A laser welding station needs the working surface of its free-standing fixture table, 200 a year. Parts up to 900 × 900 mm lie on it, and parts with fixtures weigh up to 100 kg, placed anywhere. The clamps fit 28 mm holes at 100 mm pitch, centred on the table.

Four legs carry it from below. Their heads are 95 mm across, stand 400 mm each way from the table's centre and have M12 threads 20 mm deep. Nothing may stand above the working face. Hot spatter falls on it, and it may measure up to 1,100 mm each way.

Ten rows of holes each way cover 900 mm between outer centres. A 1,000 mm square leaves 36 mm of metal outside the last holes. The plate is S235, laser-cut from levelled 20 mm stock. Its working face is then milled to 19 mm, and the grid and edges are milled too. The face stays bare, since clamps and spatter would break a paint film.

The worst load is 1,000 N at mid-edge between two legs 800 mm apart. A 300 mm edge strip has 216 mm of metal left between holes. It bends at 200,000 / (216 × 19² / 6) = 15 MPa and sags about 0.4 mm.

The leg screws fall midway between grid holes. Counterbores 20 mm wide and 12.5 mm deep sink the 12 mm heads by 0.5 mm and leave 6.5 mm under them. A 1 mm chamfer breaks the top edge.

CAD program (CadQuery, mm):

```python
"""Table top."""

import cadquery as cq

CLEAR = {3: 3.4, 4: 4.5, 5: 5.5, 6: 6.6, 8: 9, 10: 11, 12: 13.5, 16: 17.5}

TABLE = 1000
TABLE_T = 19
TABLE_EDGE = 1
TABLE_PITCH, TABLE_HOLE = 100, 28  # the 28 mm fixture system
LEG_AT = [(-400, -400), (-400, 400), (400, -400), (400, 400)]
TABLE_ROWS = TABLE // TABLE_PITCH
SINK_D, SINK_DEPTH = 20, 12.5

top = (
    cq.Workplane("XY")
    .box(TABLE, TABLE, TABLE_T, centered=(True, True, False))
    .translate((0, 0, -TABLE_T))
    .faces(">Z")
    .edges()
    .chamfer(TABLE_EDGE)
)
top = (
    top.faces(">Z")
    .workplane(origin=(0, 0, 0))
    .rarray(TABLE_PITCH, TABLE_PITCH, TABLE_ROWS, TABLE_ROWS)
    .hole(TABLE_HOLE)
)
top = (
    top.faces(">Z")
    .workplane(origin=(0, 0, 0))
    .pushPoints(LEG_AT)
    .cboreHole(CLEAR[12], SINK_D, SINK_DEPTH)
)

result = top
```
